- Two of these hold the ends of a 25 mm toothed belt on a carriage and are drawn together to tension it. 1,200 a year.
- Datum: the carriage's middle and its flat top face; (across, along).
- M5 threads in that face at (±27.5, 42) and (±27.5, 63).
- A channel 42 wide and 10.8 deep runs along the middle of that face, from end to end, for the belt and its clamps.
- The belt's back lies level with the face. A clamp below it has M4 threads at (±16.5, 47.5) and (±16.5, 62.5).
- An M5 tension bolt runs along the travel, 12.5 above the face, and pulls 500 N during setting.
- Adjustment from the nominal place: 3 inward, 5 outward.
- In service one belt end pulls up to 951 N.
- Room: a cover roof 20.2 above the face; other parts reach 15 from the middle.

One piece of 3 mm S235 can be both the plate over the belt and the lug for the bolt, so it is laser-cut, bent once and zinc plated.

The four slots are 5.5 wide with 8 of travel, centred 1 inward of the threads, which gives the 3 and 5 asked for. Once set, the screws hold by friction: 4 × 4 kN × 0.12 = 1.9 kN, twice the belt's worst pull.

Setting bends the 30 mm wide strip between plate and lug, which nothing supports from below: 500 N × 11 mm over 30 × 3² / 6 mm³ is 122 MPa, about half of yield. The lug stands 18 high and leaves 2.2 under the roof. Its hole is drilled after bending, so the bend's spread does not shift the bolt's height.

The part in build123d (millimetres):

```python
"""Belt stay."""

import math
from collections import namedtuple
from build123d import *

STAY_W, STAY_FROM, STAY_TO, STAY_T, STAY_R = 68, 30, 72, 3, 3
STAY_BOLT_X, STAY_BOLTS_Y = 27.5, (42, 63)
STAY_SLACK, STAY_TAKE_UP = 5, 3  # how far each stay can move outward and inward from its tensioned place
LUG_W, LUG_Y, LUG_H, LUG_HOLE_Z = 30, 19, 18, 12.5
CLAMP_SCREW_X = 16.5
CLAMP_SCREWS_Y = (47.5, 62.5)
THREADS = {3: (0.5, 3.4, 6.5), 4: (0.7, 4.5, 8), 5: (0.8, 5.5, 10), 6: (1, 6.6, 11)}
DRILL_POINT, MOUTH = 140, 0.3
WAYS = {"+X": (1, 0, 0), "-X": (-1, 0, 0), "+Y": (0, 1, 0), "-Y": (0, -1, 0), "+Z": (0, 0, 1), "-Z": (0, 0, -1)}
Holes = namedtuple("Holes", "name face points d depth through thread ream length cbore sink", defaults=(0, 0, 0, None, 0))


def clearance(name, face, points, m, depth, seat=0, sink=0):
    return Holes(name, face, points, THREADS[m][1], depth, True, cbore=(THREADS[m][2], seat) if seat else None, sink=sink)


def hole_outline(holes):
    """Half the section of a hole, from its mouth down."""
    r = (holes.thread or holes.ream or holes.d) / 2
    if holes.cbore:
        points = [(holes.cbore[0] / 2, 0), (holes.cbore[0] / 2, -holes.cbore[1]), (r, -holes.cbore[1])]
    elif holes.sink:
        points = [(holes.sink / 2, 0), (r, r - holes.sink / 2)]
    elif holes.thread or holes.ream:
        points = [(r + MOUTH, 0), (r, -MOUTH)]
    else:
        points = [(r, 0)]
    if holes.through:
        return [(0, 0), *points, (r, -holes.depth), (0, -holes.depth)]
    if holes.length:
        points += [(r, -holes.length), (holes.d / 2, -holes.length)]
    point = holes.d / 2 / math.tan(math.radians(DRILL_POINT / 2))
    return [(0, 0), *points, (holes.d / 2, -holes.depth), (0, -holes.depth - point)]


def drill(*hole_sets):
    """Cuts sets of holes from the part that is being built."""
    for holes in hole_sets:
        tool = Solid.revolve(Face(Wire.make_polygon([(r, 0, z) for r, z in hole_outline(holes)])), 360, Axis.Z)
        with Locations(*[Plane(point, z_dir=WAYS[holes.face]) for point in holes.points]):
            add(tool, mode=Mode.SUBTRACT)


def both(x):
    return (-x, x)


def four(x, y):
    return [(a, b) for a in both(x) for b in both(y)]


def rounded_edges(corners):
    """The outline's corners as (start, middle, end) of their arcs; a sharp corner is one point."""
    arcs = []
    for before, corner, after in zip([corners[-1], *corners], corners, [*corners[1:], corners[0]]):
        at, radius = Vector(corner[:2]), corner[2] if len(corner) > 2 else 0
        back, on = (Vector(before[:2]) - at).normalized(), (Vector(after[:2]) - at).normalized()
        half = math.acos(max(-1, min(1, back.dot(on)))) / 2
        reach = radius / math.tan(half)
        arcs.append((at + back * reach, at + (back + on).normalized() * (radius / math.sin(half) - radius), at + on * reach) if radius else (at,))
    return arcs


def outline(corners):
    arcs = rounded_edges(corners)
    with BuildSketch() as sketch:
        with BuildLine():
            for arc, following in zip(arcs, [*arcs[1:], arcs[0]]):
                if len(arc) == 3:
                    ThreePointArc(*arc)
                if (following[0] - arc[-1]).length > 1e-6:
                    Line(arc[-1], following[0])
        make_face()
    return sketch.sketch


def rectangle(x0, x1, y0, y1, radius=0):
    return [(x0, y0, radius), (x1, y0, radius), (x1, y1, radius), (x0, y1, radius)]


def along_z(corners, z0, z1, mode=Mode.ADD):
    extrude(Plane.XY.offset(z0) * outline(corners), z1 - z0, dir=(0, 0, 1), mode=mode)


STAY_BOLTS = [place for y in STAY_BOLTS_Y for place in four(STAY_BOLT_X, y)]
STAY_OUTLINE = rectangle(-STAY_W / 2, STAY_W / 2, STAY_FROM, STAY_TO, 3)
STAY_TRAVEL = STAY_SLACK + STAY_TAKE_UP
STAY_SLOTS = [(x, y + (STAY_TAKE_UP - STAY_SLACK) / 2) for x, y in STAY_BOLTS if y > 0]
CLAMP_SCREWS = [(x, y) for y in CLAMP_SCREWS_Y for x in both(CLAMP_SCREW_X)]
LUG_HOLE = clearance("tension bolt", "-Y", [(0, LUG_Y, LUG_HOLE_Z)], 5, STAY_T)

lug = [(STAY_FROM, 0), (STAY_FROM, STAY_T), (LUG_Y + STAY_T, STAY_T, STAY_R), (LUG_Y + STAY_T, LUG_H), (LUG_Y, LUG_H), (LUG_Y, 0, STAY_R + STAY_T)]
with BuildPart() as part:
    along_z(STAY_OUTLINE, 0, STAY_T)
    extrude(Plane.YZ * outline(lug), LUG_W / 2, both=True)
    with BuildSketch():
        with Locations(*STAY_SLOTS):
            SlotCenterToCenter(STAY_TRAVEL, THREADS[5][1], rotation=90)
        with Locations(*CLAMP_SCREWS):
            Circle(THREADS[4][1] / 2)
    extrude(amount=STAY_T, mode=Mode.SUBTRACT)
    drill(LUG_HOLE)

result = part.part
```
